Drinks leave the cold room of a vending machine through its right wall. This part lines that opening and carries the flap; 3,000 a year.

Axes: x outward from the wall's cold face, y back from the cabinet's front, z up from the floor. The wall is 33 mm thick, steel on both faces with foam between. The outer sheet's opening spans y 68.7 to 191.3, z 848.7 to 1103.3, and continues down to z 792.7 for y below 177.3. The inner sheet's is 1 mm larger all round.

- Flap: z 852.8 to 1099.2, on an upright 4 mm pin at x 9, y 181. Shut, its inner face is at x 2.5 and reaches forward to y 73.5. It opens outward.
- A steel chute passes through the lower part, y 79 to 173. It starts in the room at x -12, z 870, and falls outward at 56 degrees; its underside is at z 849.5 at the cold face and down to z 800 at the outer one.
- The robot's sleeve pushes through between y 81 and 158.
- A steel lip, its back at x -2, is screwed on at y 62, z 1051 and 1065, and takes up to 120 N downward.

Lining, flap seat and hinge in one piece call for a moulding, and ABS is tough enough in the cold. It draws along x, with two side cores for the pin.

A 2 mm flange, 148 x 336 mm, lies on the cold face and hides the cut edges. Its thickness sets the lip at x -2, and the lip's screws pass through it into the wall, so the 120 N doesn't load the plastic's hinge. Four more screws hold the corners.

A tube with walls 3 mm thick at the flange and 0.6 degrees of draft runs through the wall with 0.3 mm of room. It is stepped like the opening, which gives the chute its well. The larger inner opening clears the 1 mm radius behind the flange.

The flange's window starts at y 78, ahead of the sleeve. In front of that a raised bar ends at x 2.5, and the flap shuts on it. The pin is pressed into 3.95 mm bores through the top and bottom walls; the wall's foam, 0.3 mm outside them, keeps it in. A 10 mm ledge projects into the room below the window.

CAD program (CadQuery, mm):

```python
"""Discharge frame. Here x counts from the cabinet's left side, so the wall's cold face, x 0 in the brief, lies at 920; y and z are the brief's."""

from math import copysign, radians, tan
import cadquery as cq

DRAFT = 1
ROOT = 1  # radius at the foot of a moulded rib or thin wall
CLEAR = {2.9: 3.3, 3: 3.4, 4: 4.5, 4.2: 4.6, 4.8: 5.2, 5: 5.3, 6: 6.6}  # clearance hole for a screw
RIGHT = 920
WALL = 953
HATCH_Y, HATCH_Z, HATCH_WALL, HATCH_FLANGE, SILL_X = (72, 188), (852, 1100), 3, 16, 908
HATCH_WELL = (174, 796)  # rear and floor of the well in which the chute runs through the wall
LIP_TOP = 1077
FLAP_PIVOT = (929, 181)
FLAP_PIN = 4


def grid(us, vs):
    return [(u, v) for u in us for v in vs]


def block(x, y, z):
    """A box between two levels on each axis."""
    return cq.Workplane(origin=(x[0], y[0], z[0])).box(x[1] - x[0], y[1] - y[0], z[1] - z[0], centered=False)


def drafted(y, z, start, end, draft):
    """Extrudes a rectangle along x from one level to another; it narrows toward the end."""
    plane = cq.Plane(
        origin=(start, (y[0] + y[1]) / 2, (z[0] + z[1]) / 2),
        xDir=(0, 1, 0),
        normal=(copysign(1, end - start), 0, 0),
    )
    return cq.Workplane(plane).rect(y[1] - y[0], z[1] - z[0]).extrude(abs(end - start), taper=draft)


HATCH_SCREWS = grid((HATCH_Y[0] - 10, HATCH_Y[1] + 10), (HATCH_WELL[1] - 10, HATCH_Z[1] + 10))
LIP_SCREWS = grid([HATCH_Y[0] - 10], (LIP_TOP - 26, LIP_TOP - 12))


def hatch_prism(grow, start, end, draft):
    """The hatch and its well, grown all round at the start."""
    (y0, y1), (z0, z1), (step, floor) = HATCH_Y, HATCH_Z, HATCH_WELL
    hatch = drafted((y0 - grow, y1 + grow), (z0 - grow, z1 + grow), start, end, draft)
    well = drafted((y0 - grow, step + grow), (floor - grow, z1 + grow), start, end, draft)
    return hatch.union(well)


(y0, y1), (z0, z1), (step, floor), wall, face = HATCH_Y, HATCH_Z, HATCH_WELL, HATCH_WALL, RIGHT - 2
stop = FLAP_PIVOT[0] - 6.5
middle = (y0 + y1) / 2

# flange and the wall that stands on it
frame = (
    block((face, RIGHT), (y0 - HATCH_FLANGE, y1 + HATCH_FLANGE), (floor - HATCH_FLANGE, z1 + HATCH_FLANGE))
    .edges("|X").fillet(4)
    .union(hatch_prism(wall, RIGHT, WALL, 0.6))
)
frame = frame.edges(
    cq.selectors.BoxSelector(
        (RIGHT - 0.1, y0 - wall - 1, floor - wall - 1), (RIGHT + 0.1, y1 + wall + 1, z1 + wall + 1)
    )
).fillet(ROOT)

# opening, which widens toward the wall's far end
frame = (
    frame.cut(hatch_prism((WALL - RIGHT) * tan(radians(0.6)), WALL, RIGHT, 0.6))
    .cut(block((face, RIGHT), (y0 + 6, y1), (z0, z1)).union(block((face, RIGHT), (y0 + 6, step), (z0 - 3.5, z0))))
)

# sill
frame = frame.union(drafted((y0 - wall, y1 + wall), (z0 - 12 - wall, z0 - 12), face, SILL_X, DRAFT))
frame = frame.union(block((RIGHT, stop), (y0 - 1, y0 + 6), (z0 + 4, z1 - 4)))  # the flap shuts on this

# roots of the sill, of the flap's stop and of the well
frame = frame.edges(
    cq.selectors.BoxSelector((face - 0.1, middle - 1, z0 - 13 - wall), (face + 0.1, middle + 1, z0 - 11))
).fillet(ROOT)
frame = frame.edges(
    cq.selectors.BoxSelector((stop - 0.1, y0 - 0.5, z0 + 4), (stop + 0.1, y0 + 0.5, z1 - 4))
).fillet(ROOT)
frame = frame.edges(
    cq.selectors.BoxSelector((RIGHT - 0.1, y0 - 0.5, floor - 0.5), (RIGHT + 0.1, step + 0.5, z0 - 20))
).fillet(ROOT)

screws = (
    cq.Workplane("YZ", origin=(face, 0, 0))
    .pushPoints(HATCH_SCREWS + LIP_SCREWS)
    .circle(CLEAR[4.2] / 2)
    .extrude(RIGHT - face)
)
pin = (
    cq.Workplane("XY", origin=(*FLAP_PIVOT, z0 - wall - 1))
    .circle((FLAP_PIN - 0.05) / 2)
    .extrude(z1 - z0 + 2 * wall + 2)
)  # the wall's opening keeps the pin in

result = frame.cut(screws).cut(pin)
```
